- Holds the bearings of the rotating nut that drives a hand-operated vacuum valve.
- Datum: the joint with the lower housing; heights run toward the handwheel.
- Lower housing: a centring spigot 50.95 mm across and 2 mm high, with six M4 screws on a 66 mm circle coming up through its 75 mm collar.
- Two 6005 bearings (25 × 47 × 12 mm) sit from 45.4 to 69.4 mm and go in from the datum's side.
- Handwheel: its skirt, 65.5 mm bore, runs from 67 to 75 mm, where it is closed. An O-ring, 62 × 2 mm, rubs in it to hold the wheel wherever it is left.
- Shutting the valve pushes the bearings toward the handwheel with up to 2 kN. Opening reverses the load.
- Greased, in air, below 80 °C.
- One person lifts the whole valve, so weight counts.
- 400 a year.

Bearings and lower housing must share one axis, so the register and the bearing seat are turned in one chucking. In 6061-T6 the housing's 120 cm³ weighs 0.32 kg; in steel it would be 0.95 kg.

- **Lip.** The 47 mm seat ends at a solid lip of 40 mm bore. It takes the closing load: 2 kN / 478 mm² = 4 MPa. A circlip groove at the seat's other end takes the opening load.
- **Entry.** The first 38 mm is bored to 51 mm. It fits the lower housing's spigot and lets the bearings pass freely until they reach their seat.
- **Collar.** 75 mm across and 16 mm high, it holds the M4 threads, drilled 13 mm deep. Above it the body narrows to 64 mm, which clears the wheel's skirt by 0.75 mm.
- **Drag groove.** Its floor is 62 mm across, leaving 1.75 mm for the 2 mm cord, a 12.5% squeeze. It lies beside the lip, where the wall is 11 mm thick.

The model, in CadQuery:

```python
"""Upper housing."""

from math import acos, asin, atan2, cos, degrees, radians, sin, sqrt
import cadquery as cq

SEAT_PROUD = 0.5
CASE_T = 37
WALL = 3
MOUTH_X = -259
PLATE_T = 15
ROOM_T = CASE_T - 2 * WALL
JOINT_X = MOUTH_X - PLATE_T
DRIVE_OFF = -54
LOWER_H = 82
COLLAR_D = 75
COLLAR_CIRCLE = 66
COLLAR_SCREWS = 6
UPPER_D, UPPER_H, UPPER_COLLAR, UPPER_CONE = 64, 74, 16, 3
COLLAR_DRILLED = 13
REGISTER_D = 51
REGISTER_DEEP = 38
BEARING_D = 47
BEARING_T = 12
LIP_D = 40
BORE_RING = (49.5, 1.75, 1.85)
DRAG_BORE = 62
DRAG_W = 2.7
DRAG_AT = 71
SCREW_AT = 72.5
BOSS_H = 12
NUT_RIM_T = 4
GATE_TRAVEL, OVER_CENTRE = 163, 3
ANCHOR_OFF = -82
ANCHOR_H = 13
UPPER_L, PUSH_HOLE = 146, (24.5, 22)  # shut, the stem link lies in line with the stem
LOWER_L = 98
WRIST_OFF = -10
STEM_LINK_L = 22
GATE_T = 7
GATE_GAP, LIFT = 0.05, 2.5  # the seat is the gate's metal stop
PIN_H = 7
TOGGLE_L = 10
TOGGLE_ANGLE = 70


def polar(length, angle):
    return cq.Vector(length * cos(radians(angle)), length * sin(radians(angle)))


def heading(v):
    return degrees(atan2(v.y, v.x))


GATE_Y = SEAT_PROUD + GATE_GAP - ROOM_T / 2
CENTRE = cq.Vector(0, GATE_Y + GATE_T + PIN_H)
HEEL = CENTRE + polar(TOGGLE_L, 180 - TOGGLE_ANGLE)
TOGGLE_FLAT = degrees(asin(sin(radians(TOGGLE_ANGLE)) - LIFT / TOGGLE_L))
OVERRUN = polar(TOGGLE_L, TOGGLE_FLAT).x + HEEL.x
ANCHOR = cq.Vector(JOINT_X + ANCHOR_H, ANCHOR_OFF)
LOCKED = cq.Vector(UPPER_L, 0) + polar(LOWER_L, OVER_CENTRE)
WRIST = cq.Vector(ANCHOR.x + sqrt(LOCKED.Length**2 - (WRIST_OFF - ANCHOR_OFF) ** 2), WRIST_OFF)


def linkage(wrist):
    """The place of the stem pin."""
    span = wrist - ANCHOR
    swing = degrees(acos((UPPER_L**2 + span.Length**2 - LOWER_L**2) / (2 * UPPER_L * span.Length)))
    angle = heading(span) + (-swing if wrist == WRIST else swing)
    push = ANCHOR + polar(PUSH_HOLE[0], angle) + polar(PUSH_HOLE[1], angle + 90)
    return cq.Vector(push.x - sqrt(STEM_LINK_L**2 - (push.y - DRIVE_OFF) ** 2), DRIVE_OFF)


FORK = linkage(WRIST)
FORK_OPEN = linkage(WRIST - cq.Vector(GATE_TRAVEL + OVERRUN, 0))
STROKE = round(FORK.x - FORK_OPEN.x, 1)
NUT_AT = SCREW_AT + BOSS_H + STROKE  # the lead screw's boss meets the nut when the valve is open
BEARING_AT = NUT_AT + NUT_RIM_T


def rod(d, start, end):
    return cq.Workplane("XY", origin=(0, 0, start)).circle(d / 2).extrude(end - start)


seat = BEARING_AT - LOWER_H
housing = (
    cq.Workplane("XZ")
    .polyline([
        (0, 0),
        (COLLAR_D / 2, 0),
        (COLLAR_D / 2, UPPER_COLLAR),
        (UPPER_D / 2, UPPER_COLLAR + UPPER_CONE),
        (UPPER_D / 2, DRAG_AT - DRAG_W / 2),
        (DRAG_BORE / 2, DRAG_AT - DRAG_W / 2),
        (DRAG_BORE / 2, DRAG_AT + DRAG_W / 2),
        (UPPER_D / 2, DRAG_AT + DRAG_W / 2),
        (UPPER_D / 2, UPPER_H),
        (0, UPPER_H),
    ])
    .close()
    .revolve(360, (0, 0, 0), (0, 1, 0))
    .cut(rod(LIP_D, 0, UPPER_H))
    .cut(rod(BEARING_D, 0, seat + 2 * BEARING_T))
    .cut(rod(REGISTER_D, 0, REGISTER_DEEP))
    .cut(rod(BORE_RING[0], seat - BORE_RING[2], seat))
)
collar_holes = (
    cq.Workplane("XY")
    .polarArray(COLLAR_CIRCLE / 2, 180 / COLLAR_SCREWS, 360, COLLAR_SCREWS)
    .circle(4 / 2)
    .extrude(COLLAR_DRILLED)
)

result = housing.cut(collar_holes)
```
